A winch has its motor inside the turning drum. This part holds the motor from the right-hand frame and closes that end. Heights count outward from the frame's seat, angles anticlockwise seen from outside.

- Frame: flat seat 137 mm across with a 109 mm bore, which is 1.7 mm deep; the drum's bearing lies behind it, 2 mm below the seat; M5 threads at 62.5 mm radius, at 10, 100, 190 and 280 degrees.
- Motor: 74 mm across, 2.1 kg, 0.9 Nm. Its end face lies at height 19, with four M5 threads at 27 mm radius, at 45 degrees and every 90 from there. The drum turns 2 mm from its body.
- The motor's cable comes through the frame at 88 mm radius, 306 degrees. Its 10 mm sheath ends 3 mm below the seat; its four cores, two of 3.4 mm and two of 1.6 mm, must reach terminals at 43 mm radius, height 12, under cover. The frame has a flat track there, cut as two 28 mm circles 16 mm apart, so it narrows to 23 mm between them.
- The motor's heat must get out.
- Height at most 30 mm.
- 300 a year; dies don't pay.

The motor hangs from this one piece with 2 mm to the drum, so centring matters most. A 108.85 mm spigot enters the frame's bore, and a 74.04 mm recess, 1.5 mm deep, takes the motor's end.

It is sand cast in aluminium A356 with 1 degree of draft, then machined on the seat, spigot and recess. The flange is 136 mm across and 5 mm thick. A pair of ribs beside each frame screw ties it to the 112 mm body. The end wall is 6 mm thick behind the motor, and the cap stands 25 mm high.

Six 8 mm vents lie at 43.5 mm radius. That is outside the motor's body, so they open into the air gap round it.

A duct grows out of the side to cover the cable's mouth. It is 20 mm wide with 4 mm walls, which leaves a passage 12 mm wide and 13 mm high. The 10 mm cable can't turn a right angle in that height, so only its four cores go through, 10 mm in all side by side. The passage opens straight into the room with the terminals.

The part in CadQuery (millimetres):

```python
"""Motor cap. Z points outward along the drum's axis; the frame's seat lies at z = 96."""

from math import cos, radians, sin
import cadquery as cq


def polar(r, angle):
    return (r * cos(radians(angle)), r * sin(radians(angle)))


DRAFT = 1
ARM_Z = 97
MOTOR_CAP_END = 121
SPOT = 1.5
FOOT_R = 88
CONDUIT_ANGLE = 306
RIGHT_LIP_D = 109
MOTOR_D = 74
MOTOR_END = 115
MOTOR_SCREWS = [polar(27, 45 + 90 * k) for k in range(4)]
CAP_SEAT_Z, CAP_FLANGE_D, CAP_FLANGE_T, CAP_D, CAP_ANGLES = ARM_Z - 1, 136, 5, 112, [100 + 90 * k for k in range(4)]
CAP_SCREWS, CAP_BORE, SPIGOT, SPIGOT_D = [polar(62.5, a) for a in CAP_ANGLES], 100, 1.7, RIGHT_LIP_D - 0.15
VENTS, VENT_D = [polar(43.5, 25 + 60 * k) for k in range(6)], 8
DUCT_W = 20
DUCT_TOP = 113
DUCT_WALL = 4


def on(z):
    """A workplane at z that looks toward +Z."""
    return cq.Workplane("XY", origin=(0, 0, z))


def duct(width, start, z):
    middle = polar((start + FOOT_R) / 2, CONDUIT_ANGLE)
    return on(z).moveTo(*middle).slot2D(FOOT_R - start + width, width, CONDUIT_ANGLE)


def motor_cap_casting():
    flange_top = CAP_SEAT_Z + CAP_FLANGE_T
    cap = on(CAP_SEAT_Z).circle(CAP_FLANGE_D / 2).extrude(CAP_FLANGE_T, taper=DRAFT)
    dome = (
        on(flange_top)
        .circle(CAP_D / 2)
        .extrude(MOTOR_CAP_END - flange_top, taper=DRAFT)
        .faces(">Z").edges().fillet(4)
    )
    cap = cap.union(dome)

    # a pair of ribs beside each screw
    rib = (
        cq.Workplane("XY")
        .rect(14.5, 4, centered=(False, True))
        .workplane(offset=5).rect(13, 3.7, centered=(False, True))
        .workplane(offset=8).rect(5.5, 3.2, centered=(False, True))
        .loft(ruled=True)
    )
    for angle in CAP_ANGLES:
        for side in (-9, 9):
            cap = cap.union(rib.translate((52, side, flange_top)).rotate((0, 0, 0), (0, 0, 1), angle))

    conduit = (
        duct(DUCT_W, CAP_BORE / 2, CAP_SEAT_Z)
        .extrude(DUCT_TOP - CAP_SEAT_Z, taper=DRAFT)
        .faces(">Z").edges().fillet(3)
    )
    spigot = on(CAP_SEAT_Z - SPIGOT).circle(SPIGOT_D / 2).extrude(SPIGOT)
    cavity = (
        on(CAP_SEAT_Z - SPIGOT)
        .circle(CAP_BORE / 2)
        .extrude(MOTOR_END - SPOT - CAP_SEAT_Z + SPIGOT, taper=DRAFT)
        .faces(">Z").edges().fillet(3)
    )
    return cap.union(conduit).union(spigot).cut(cavity)


motor_seat = on(MOTOR_END - SPOT).circle((MOTOR_D + 0.04) / 2).extrude(SPOT)
passage = duct(DUCT_W - 2 * DUCT_WALL, CAP_BORE / 2 - 8, CAP_SEAT_Z - SPIGOT).extrude(
    DUCT_TOP - DUCT_WALL - CAP_SEAT_Z + SPIGOT
)

result = (
    motor_cap_casting()
    .cut(motor_seat)
    .copyWorkplane(on(MOTOR_CAP_END))
    .pushPoints(VENTS).hole(VENT_D, 10)
    .copyWorkplane(on(MOTOR_CAP_END))
    .pushPoints(MOTOR_SCREWS).cboreHole(5.5, 10, SPOT, 10)
    .copyWorkplane(on(CAP_SEAT_Z + CAP_FLANGE_T))
    .pushPoints(CAP_SCREWS).cboreHole(5.5, 10, SPOT, 10)
    .cut(passage)
)
```
